We need the load-bearing outer half of a leg that ties a chest compression machine's head to a back plate. Measure from the hinge axis along the straight line to the plate's rod. The hinge is a 12 mm shaft; the head's knuckle, which is also the carrying handle, fills 45 mm each side of the middle, its last 6 mm being stops with flats 18 mm apart, and the leg may reach 75 mm. The 10 mm rod lies at 340.8 mm, in a notch 94 mm wide. An 8 mm thick claw hooks under it, on a 6 x 40 mm pin at 319.8 mm, 17.3 mm outward. A 30 mm finger ring at 126 mm, 40 mm outward, moves 5 mm toward the hinge against a spring 8.6 mm across. A cover closes the inner side along an arc of 404 mm radius through hinge and rod. The pull is 406 N at worst, in rain; 6,000 a year.

The leg needs stiffness, many seats and a curved skin, 6,000 times a year, so it is moulded in glass-filled nylon with a 3 mm wall. The mould parts along the seam, and a slide on each side cores the shaft's holes.

Two ears carry the shaft. Each is cored out to two lugs of 3.8 mm, which see 203 / (12 x 7.6) = 2.2 MPa. Jaws on their inner faces, 18 mm apart, close on the knuckle's flats and stop the swing.

The window round the ring leaves two rails, about 28 mm wide at the narrowest. The cover is not counted on there: to share the bending, it would have to take 406 x 33 / 18 = 744 N through the two screws above the window, which only clamp it. Halfway down the window, the shell's rails are two open channels, each of about 380 mm³ section modulus and 180 mm² area, and their centroid lies 11 mm outside the seam's bow of 33 mm. That gives about 406 x 44 / (2 x 380) + 406 / (2 x 180) = 25 MPa. Damp glass-filled nylon breaks at about 100 MPa, so the shell holds alone.

The claw pin's seats open toward the cover, so pin and claw are simply laid in. Part of the pull points out of them, so four bosses beside them take screws for caps. Ten more bosses hold the cover and reach 2 mm past the seam, where two of them locate it. The foot ends in half a saddle for the rod and a tongue that tapers into the notch.

The part in build123d (millimetres):

```python
"""Leg shell."""

import functools
import math
from build123d import *

DRAFT = 1  # degrees, on moulded walls
RIB_DRAFT = 0.6
RIB = 2
HINGE_Y, HINGE_Z = 106, 384
ROD_Y, ROD_Z = 236, 69
SHAFT_D, ROD_D = 12, 10
JAW_GAP, JAW_L, JAW_R = 18, 6, 15.5  # two jaws on each ear straddle a lozenge on the knuckle, and limit the fold
JAW_CORE_D, JAW_CORE_R = 3.2, 12.2  # holes that core them out
LEG_CHORD = math.hypot(ROD_Y - HINGE_Y, HINGE_Z - ROD_Z)
LEG_SPLAY = math.degrees(math.atan2(ROD_Y - HINGE_Y, HINGE_Z - ROD_Z))
LEG_R = 404  # the seam's arc, through hinge and rod
LEG_DROP = math.sqrt(LEG_R**2 - LEG_CHORD**2 / 4)
SHELL_WALL = 3
LEG_ROWS = [  # y, half width, shell's height at the edge and at the crown, cover's depth at the edge and at the crown
    (0, 74, 12.5, 13.5, 7.5, 9),
    (25, 74, 13.5, 17.5, 7.5, 9),
    (65, 74, 13.5, 20, 7.5, 9.5),
    (110, 68, 13, 20, 7.5, 10),
    (160, 57, 13, 20, 7.5, 10.5),
    (205, 52, 13, 20, 8, 11),
    (250, 54, 12, 21, 8, 12),
    (290, 62, 10, 22, 8, 13),
    (329, 70, 8, 22, 8, 13),
    (372, 73, 8, 22, 8, 13),
]
LEG_EDGE_R = 4.5
EAR_R, EAR_IN, EAR_OUT, EAR_WALL = 16, 45.5, 75, 3.8
COVER_FROM, FOOT_Y = 18, 324  # the shoulders clear the plate's nose while the leg tilts about its rod
TONGUE_HALF, TONGUE_TAPER, TONGUE_TIP, TONGUE_BOW = 43, 343, (36, 362), 6  # it tapers into the plate's notch, and ends in a bow
INNER_TIP = (38, 351)  # of the cover's tongue
PANEL_HALF, PANEL_FROM, PANEL_BOW, PANEL_H = 50, 270, 9, 0.8  # raised on the cover, over the lock
MOUTH_FLARES = (30, 20)  # degrees of the lead-in under the saddle, outside and inside
HAND_HALF, HAND_END = 46.5, 51  # the opening under the handle
WINDOW_HALF, WINDOW_FROM, WINDOW_END = 44, 85, 142  # the opening round the ring
LEG_SCREWS = [(side * x, y) for x, y in ((60, 36), (52, 112), (36, 180), (38, 244), (31, 320)) for side in (1, -1)]
BOSS_D = 7.6
BOSS_PILOT = 2.7
BOSS_DROP = 2
FOOT_INSIDE_R, FOOT_ROOT_R = {1: 1.4, -1: 0.9}, {1: 1.2, -1: 0.8}  # in shell and cover: round shoulders and tongue, and at the roots of the foot's ribs
LEG_RIBS_Y, LEG_RIB_X = (68, 225, 262), 22
RING_Y = 126
RING_D = 30
RING_TRAVEL = 5
STEM_Z, STEM_W, STEM_T = 40, 10, 4
FRAME_Y = 156
FRAME_W = 17
FRAME_SLOT = 9.4
POST_Y, POST_T = 159, 3
STEM_GUIDES = {FRAME_Y - RING_TRAVEL - RIB / 2: STEM_W, 172: FRAME_W, 190: FRAME_W}  # y, and the width that runs there
LOCK_SPRING = dict(wire=0.9, outer=8.6, coils=12, free=48, fitted=36)
CLAW_T, CLAW_PIN_D, CLAW_PIN_L = 8, 6, 40
PIN_CAP_X = 17.2
PIN_CAP_W = 8
PIN_CAP_SPAN = 17
CLAW_PIVOT, CLAW_EYE = (8, 26), (-5, 26)  # outward and upward from the rod
SADDLE_PLAY = 0.15


def tan(degrees):
    return math.tan(math.radians(degrees))


def polar(r, degrees):
    return r * math.cos(math.radians(degrees)), r * math.sin(math.radians(degrees))


def between(rows, at):
    """The values of rows (place, value, ...) at a place, on curves that never overshoot them."""
    k = min(max(sum(row[0] <= at for row in rows) - 1, 0), len(rows) - 2)
    step = rows[k + 1][0] - rows[k][0]
    t, values = (at - rows[k][0]) / step, []
    for i in range(1, len(rows[0])):
        rates = [(b[i] - a[i]) / (b[0] - a[0]) for a, b in zip(rows, rows[1:])]
        slopes = [rates[0], *(2 * p * q / (p + q) if p * q > 0 else 0 for p, q in zip(rates, rates[1:])), rates[-1]]
        ease = t * t * (3 - 2 * t)
        values.append((1 - ease) * rows[k][i] + ease * rows[k + 1][i] + step * t * (1 - t) * ((1 - t) * slopes[k] - t * slopes[k + 1]))
    return values


def section(y, half, base, edge, crown, radius):
    """A half shell's outline across y: drafted sides from base to edge, rounded into a bow up to the crown."""
    inner = half - abs(edge - base) * tan(DRAFT)
    x = inner - radius
    fall = (crown - edge) * (x / inner) ** 2
    bow_end, corner = Vector(x, crown - fall), Vector(inner, crown - fall - 2 * fall * radius / x)
    foot = Vector(half, base)
    side_end = corner + (foot - corner).normalized() * radius
    shoulder = [side_end, side_end + (corner - side_end) * 0.55, bow_end + (corner - bow_end) * 0.55, bow_end]
    right, left = ([Vector(flank * p.X, y, p.Y) for p in [foot] + shoulder] for flank in (1, -1))
    curves = [(left[0], right[0]), right[:2], right[1:], (right[-1], Vector(0, y, crown + fall), left[-1]), left[:0:-1], left[1::-1]]
    return Wire([Edge.make_bezier(*points) for points in curves])


def rectangle(width, length, at=(0, 0), radius=0):
    with BuildSketch() as outline:
        with Locations(at):
            RectangleRounded(width, length, radius) if radius else Rectangle(width, length)
    return outline.sketch


def disc(d, at=(0, 0)):
    with BuildSketch() as outline:
        with Locations(at):
            Circle(d / 2)
    return outline.sketch


def drafted(outline, z0, z1, true_at, lean=DRAFT, grow=0):
    """A prism from z0 to z1 that has the outline, grown, at the height true_at, and narrows upward by lean degrees."""
    face = Face(outline.wire().offset_2d(grow, kind=Kind.INTERSECTION)) if grow else outline.face()
    prism = Solid.extrude(Pos(0, 0, z0) * face, (0, 0, z1 - z0))
    return prism.draft([side for side in prism.faces() if abs(side.normal_at().Z) < 0.5], Plane.XY.offset(true_at), lean)


def rounded(shape, radius, where):
    """The shape with a fillet on each sharp edge whose middle lies where asked."""
    flanks = {}
    for face in shape.faces():
        for edge in face.edges():
            if where(edge @ 0.5):
                flanks.setdefault(edge, []).append(face.normal_at(edge @ 0.5))
    return shape.solid().fillet(radius, [edge for edge, ways in flanks.items() if ways[0].get_angle(ways[-1]) > 30])


def parted(room, walls, radius, where):
    """The cells into which walls part a hollow, with a fillet along the walls' roots."""
    flanks = [face for wall in walls for face in wall.faces()]
    return [rounded(cell, radius, lambda p: where(p) and any(face.distance_to(p) < 0.01 for face in flanks)) for cell in (room - walls).solids()]


def hollowed(shape, cells):
    return shape.cut(Compound(cells))


def across(outline, half, centre=0):
    """An outline in y and z, drawn out along x to both sides of the centre."""
    return Solid.extrude(Plane.YZ.offset(centre - half) * outline.face(), (2 * half, 0, 0))


def pin_x(d, x0, x1, y, z):
    return Solid.make_cylinder(d / 2, abs(x1 - x0), Plane((min(x0, x1), y, z), z_dir=(1, 0, 0)))


def open_seat(d, at, way):
    """A round seat in y and z, open upward (way 1) or downward (-1) with drafted flanks."""
    (y, z), r = at, d / 2
    with BuildSketch() as outline:
        with BuildLine():
            ThreePointArc((y - r, z), (y, z - way * r), (y + r, z))
            Polyline((y + r, z), (y + r + 0.5, z + way * 25), (y - r - 0.5, z + way * 25), (y - r, z))
        make_face()
    return outline.sketch


FOOT = Pos(0, LEG_CHORD, 0) * Rot(90 - LEG_SPLAY, 0, 0)  # in the leg: at the rod, y outward and z upward as the machine stands
CLAW_AT, CLAW_EYE_AT = ((FOOT * Pos(0, *point)).position for point in (CLAW_PIVOT, CLAW_EYE))


def leg_seam(y):
    return math.sqrt(LEG_R**2 - (y - LEG_CHORD / 2) ** 2) - LEG_DROP


def under_leg_seam(lift=0):
    return pin_x(2 * LEG_R, -200, 200, LEG_CHORD / 2, lift - LEG_DROP)


def ring_window():
    """A shield: straight above, its flanks curving in to a round end under the ring."""
    r = RING_D / 2 + 1
    x, drop = polar(r, 48)
    low = WINDOW_END - r + drop
    with BuildSketch() as window:
        with BuildLine():
            end = ThreePointArc((-x, low), (0, WINDOW_END), (x, low))
            TangentArc((x, low), (WINDOW_HALF, WINDOW_FROM), tangent=end % 1)
            Line((WINDOW_HALF, WINDOW_FROM), (-WINDOW_HALF, WINDOW_FROM))
            TangentArc((-x, low), (-WINDOW_HALF, WINDOW_FROM), tangent=-(end % 0))
        make_face()
        fillet(window.vertices().group_by(Axis.Y)[0], 3)
    return window.sketch


def beside_tongue(tip, bow):
    """What is cut from the foot's end to leave the shoulders and the tongue."""
    (x, y), far = tip, LEG_ROWS[-1][0] + 20
    with BuildSketch() as outline:
        with BuildLine():
            Polyline((0, far), (100, far), (100, FOOT_Y), (TONGUE_HALF, FOOT_Y), (TONGUE_HALF, TONGUE_TAPER), tip)
            mirror(about=Plane.YZ)
            ThreePointArc((-x, y), (0, y + bow), tip)
        make_face()
        fillet([v for v in outline.vertices() if abs(v.X) == TONGUE_HALF and v.Y < TONGUE_TAPER], 3)
        fillet([v for v in outline.vertices() if math.dist((abs(v.X), v.Y), tip) < 0.01], 4.5)
    return outline.sketch


def panel_outline():
    with BuildSketch() as panel:
        with BuildLine():
            ThreePointArc((-PANEL_HALF, PANEL_FROM), (0, PANEL_FROM + PANEL_BOW), (PANEL_HALF, PANEL_FROM))
            Polyline((PANEL_HALF, PANEL_FROM), (PANEL_HALF, LEG_CHORD + 20), (-PANEL_HALF, LEG_CHORD + 20), (-PANEL_HALF, PANEL_FROM))
        make_face()
    return panel.sketch


def leg_loft(side, inset):
    sections, length = [], LEG_ROWS[-1][0]
    for y in (length * k / 18 for k in range(19)):
        half, *heights = between(LEG_ROWS, y)
        steep = LEG_R / (leg_seam(y) + LEG_DROP)
        edge, crown = (leg_seam(y) + side * (h - inset) * steep for h in (heights[:2] if side > 0 else heights[2:]))
        sections.append(section(y, half - inset, leg_seam(y) - side * (2 + inset), edge, crown, LEG_EDGE_R - inset))
    return Solid.make_loft(sections)


@functools.cache
def leg_body(side, inset=0):
    """The shell (side 1) or cover (-1) as one solid, with its openings."""
    openings = [(rectangle(2 * HAND_HALF, 2 * HAND_END, radius=4), HAND_END - 12), (ring_window(), RING_Y - 10)]
    if side > 0:
        openings += [(beside_tongue(TONGUE_TIP, TONGUE_BOW), FOOT_Y)]
    else:
        openings += [(rectangle(200, 60, (0, COVER_FROM - 30)), COVER_FROM), (beside_tongue(INNER_TIP, 1), FOOT_Y)]
    with BuildPart() as half_leg:
        add(leg_loft(side, inset))
        if side < 0 and not inset:
            add(leg_loft(side, -PANEL_H) & drafted(panel_outline(), -40, 40, 0, -DRAFT))
        add([drafted(outline, -40, 70, leg_seam(y), -side * DRAFT, inset) for outline, y in openings], mode=Mode.SUBTRACT)
    return half_leg.part


def at_leg_skin(side, y0, y1):
    return lambda p: y0 < p.Y < y1 and side * (p.Z - leg_seam(p.Y)) > (7 if side > 0 else 4)


def leg_room(side, wall):
    """The hollow of shell or cover, rounded where the walls of its openings and of the foot meet the skin."""
    room = rounded(leg_body(side, wall), wall / 2, at_leg_skin(side, 1, FRAME_Y))
    return rounded(room, FOOT_INSIDE_R[side], at_leg_skin(side, FRAME_Y, LEG_ROWS[-1][0]))


def leg_ear(flank, inset=0):
    """The barrel round the hinge shaft."""
    lean, r = (EAR_R + 10) * tan(DRAFT), EAR_R - inset
    x0, x1 = flank * (EAR_IN + inset), flank * (EAR_OUT - inset)
    with BuildPart() as ear:
        with BuildSketch(Plane.YZ):
            Circle(r)
            Polygon((0, 0), (r, 0), (r + 0.3, leg_seam(r) + 1), (0, leg_seam(r) + 1), align=None)
        extrude(amount=EAR_OUT + 1, both=True)
        with BuildSketch(Plane.XZ):
            Polygon((x0, 0), (x0 + flank * lean, -EAR_R - 10), (x1 - flank * lean, -EAR_R - 10), (x1, 0), (x1 - flank * lean, EAR_R + 10), (x0 + flank * lean, EAR_R + 10), align=None)
        extrude(amount=EAR_R + 2, both=True, mode=Mode.INTERSECT)
    return ear.part


def jaw_outline(gap=JAW_GAP):
    """What lies beyond the slot between an ear's jaws, seen along the hinge."""
    x, far = gap / 2, EAR_R + 4
    with BuildSketch() as outline:
        with PolarLocations(0, 2):
            Polygon((x, 0), (x + far * tan(DRAFT), -far), (far, -far), (far, far), (x + far * tan(DRAFT), far), align=None)
    return outline.sketch


def ear_jaws(flank):
    x0, x1, lean = flank * (EAR_IN - JAW_L), flank * (EAR_IN + 1), flank * EAR_R * tan(DRAFT)
    with BuildPart() as jaws:
        with BuildSketch(Plane.YZ):
            Circle(JAW_R)
            add(jaw_outline(), mode=Mode.INTERSECT)
        extrude(amount=EAR_OUT, both=True)
        with BuildSketch(Plane.XZ):
            Polygon((x0, 0), (x0 + lean, -EAR_R), (x1, -EAR_R), (x1, EAR_R), (x0 + lean, EAR_R), align=None)
        extrude(amount=EAR_R, both=True, mode=Mode.INTERSECT)
    return jaws.part


def ear_holes(x0, x1):
    return [pin_x(d, x0, x1, y, 0) for d, y in ((SHAFT_D + 0.2, 0), (JAW_CORE_D, JAW_CORE_R), (JAW_CORE_D, -JAW_CORE_R))]


def ear_pocket(flank, grow=0):
    """The barrel is cored out from the inner side, which leaves two lugs."""
    r = EAR_R - SHELL_WALL + grow
    with BuildSketch() as outline:
        with BuildLine():
            ThreePointArc((-r, 0), polar(r, 145), polar(r, 110))
            Polyline(polar(r, 110), (6, r + 1.9), (EAR_R + 4, r + 5), (EAR_R + 4, -EAR_R - 2), (-EAR_R - 2, -EAR_R - 2), (-EAR_R - 2, 0), (-r, 0))
        make_face()
        fillet([v for v in outline.vertices() if v.Y > 1 and v.X < EAR_R], r - 1)
    plan = rectangle(EAR_OUT - EAR_IN - 2 * EAR_WALL, 60, (flank * (EAR_IN + EAR_OUT) / 2, 0))
    return across(outline.sketch, EAR_OUT) & drafted(plan, -20, 20, 0, DRAFT, grow)


def rod_mouth(side, grow=0):
    """The foot's saddle on the rod, its outer half in the shell and its inner half in the cover, with a funnel under it."""
    r, deep, parting = ROD_D / 2 + SADDLE_PLAY + grow, 40, 90 + LEG_SPLAY + 2 * DRAFT
    outer, inner = (r + (deep - 2) * tan(flare) for flare in MOUTH_FLARES)
    flat = 90 + 5 * side  # in the cover, a drafted flat runs out through the seam
    with BuildSketch() as outline:
        with BuildLine():
            ThreePointArc((r, 0), polar(r, 50), polar(r, flat - 1))
            Polyline(polar(r, flat - 1), polar(r / math.cos(math.radians(parting - flat)), flat), polar(r, parting))
            ThreePointArc(polar(r, parting), polar(r, 150), (-r, 0))
            Polyline((-r, 0), (-r, -2), (-inner, -deep), (outer, -deep), (r, -2), (r, 0))
        make_face()
    return FOOT * Pos(0, 0, -SADDLE_PLAY) * across(outline.sketch, TONGUE_HALF + 3)


def stem_way(width, y0, y1, lean=DRAFT):
    """Room for the ring's stem, open toward the cover."""
    return drafted(rectangle(width + 0.5, y1 - y0, (0, (y0 + y1) / 2)), STEM_Z - 10, STEM_Z + STEM_T / 2 + 0.2, STEM_Z, lean)


PIN_CAP_Z = CLAW_AT.Z - CLAW_PIN_D / 2
CAP_SCREWS = [(flank * PIN_CAP_X, CLAW_AT.Y + way * PIN_CAP_SPAN / 2) for flank in (1, -1) for way in (1, -1)]


def boss_pilot(x, y, end):
    """It cores its boss out up to the shell's wall."""
    half, edge, crown, *_ = between(LEG_ROWS, y)
    roof = leg_seam(y) + crown - (crown - edge) * (x / half) ** 2 - SHELL_WALL
    return drafted(disc(BOSS_PILOT, (x, y)), end, round(roof - 0.5), end + 6, RIB_DRAFT)


room, last, level = leg_room(1, SHELL_WALL), CLAW_AT.Y - 22, leg_seam(CLAW_AT.Y)
plans = [rectangle(SHELL_WALL, 72, (flank * (x + SHELL_WALL / 2), CLAW_AT.Y + 14)) for flank in (1, -1) for x in (CLAW_T / 2 + 0.3, CLAW_PIN_L / 2 + 0.4)]
cheeks = [drafted(plan, level - 35, level + 40, level + 10, -RIB_DRAFT) for plan in plans]  # beside the claw, and at the ends of its pin
cells = [room.split(Plane.ZX.offset(last - RIB / 4), Keep.BOTTOM), *parted(room.split(Plane.ZX.offset(last + RIB / 4)), cheeks, FOOT_ROOT_R[1], at_leg_skin(1, last + RIB, TONGUE_TAPER))]
ribs = [(160, RIB, 0, y, y) for y in LEG_RIBS_Y + (last,)] + [(2 * LEG_RIB_X, RIB, 0, y, y) for y in STEM_GUIDES]
ribs += [(RIB, POST_Y + 1 - min(STEM_GUIDES), 0, (POST_Y + 1 + min(STEM_GUIDES)) / 2, POST_Y)]  # braces the spring's post
for flank in (1, -1):
    ribs += [(RIB, 160, flank * LEG_RIB_X, WINDOW_END + 75, 255), (SHELL_WALL, PIN_CAP_SPAN, flank * (PIN_CAP_X - 2), CLAW_AT.Y, CLAW_AT.Y)]
with BuildPart() as ribbing:
    add([drafted(rectangle(w, l, (x, y)), leg_seam(at) - 35, leg_seam(at) + 40, leg_seam(at) + 10, -RIB_DRAFT) for w, l, x, y, at in ribs])
    add([drafted(disc(BOSS_D, (x, y)), leg_seam(y) - 9, leg_seam(y) + 30, leg_seam(y) - BOSS_DROP, -RIB_DRAFT) for x, y in LEG_SCREWS])
    add([drafted(disc(BOSS_D, point), PIN_CAP_Z - 1, PIN_CAP_Z + 25, PIN_CAP_Z, -RIB_DRAFT) for point in CAP_SCREWS])
with BuildPart() as shell:
    add(hollowed(leg_body(1), (Part(cells) - ribbing.part).solids()))
    add(under_leg_seam(), mode=Mode.SUBTRACT)
    add([leg_ear(flank) for flank in (1, -1)])
    add([rounded(ear_pocket(flank), SHELL_WALL / 2, lambda p: p.Z > 1 and p.Y < EAR_R) for flank in (1, -1)], mode=Mode.SUBTRACT)
    add([ear_jaws(flank) for flank in (1, -1)])
    bosses = [(x, y, leg_seam(y) - BOSS_DROP) for x, y in LEG_SCREWS]  # they reach past the seam, and two of them locate the cover
    add([drafted(disc(BOSS_D, (x, y)), end, end + 5, end, -RIB_DRAFT) for x, y, end in bosses])
    add([boss_pilot(*boss) for boss in bosses], mode=Mode.SUBTRACT)
    add([stem_way(STEM_W, RING_Y + 8, POST_Y + POST_T), stem_way(FRAME_W, FRAME_Y + 5, LEG_RIBS_Y[1] + RIB)], mode=Mode.SUBTRACT)
    add(Solid.make_cylinder(LOCK_SPRING["outer"] / 2 + 0.3, 30, Plane((0, POST_Y + 8, STEM_Z), z_dir=(0, 1, 0))) & Solid.make_box(20, 40, 10, Plane((-10, POST_Y, STEM_Z))), mode=Mode.SUBTRACT)
    post = rectangle(FRAME_SLOT - 1, POST_T, (0, POST_Y + POST_T / 2))  # seat of the spring, and stop of the ring
    add(drafted(post, STEM_Z - 4.5, leg_seam(POST_Y) + 18.5, STEM_Z + STEM_T / 2, -RIB_DRAFT))
    with BuildSketch(Plane.YZ):  # lets the post enter between the spring and its frame
        Polygon((POST_Y + 0.1, STEM_Z - 4), (POST_Y + 0.2, STEM_Z - 8), (POST_Y + 1, STEM_Z - 8), (POST_Y + POST_T - 0.1, STEM_Z - 4.5), (POST_Y + POST_T - 0.1, STEM_Z - 4), align=None)
    extrude(amount=FRAME_SLOT / 2 - 1.5, both=True)
    add([drafted(rectangle(PIN_CAP_W + 0.6, PIN_CAP_SPAN + PIN_CAP_W + 0.6, (flank * PIN_CAP_X, CLAW_AT.Y)), -10, PIN_CAP_Z, PIN_CAP_Z) for flank in (1, -1)], mode=Mode.SUBTRACT)
    add([boss_pilot(x, y, PIN_CAP_Z) for x, y in CAP_SCREWS], mode=Mode.SUBTRACT)
    add(across(open_seat(CLAW_PIN_D + 0.1, (CLAW_AT.Y, CLAW_AT.Z - 0.04), -1), CLAW_PIN_L / 2 - 0.5), mode=Mode.SUBTRACT)
    add(rod_mouth(1), mode=Mode.SUBTRACT)
    add(ear_holes(-80, 80), mode=Mode.SUBTRACT)

result = shell.part
```
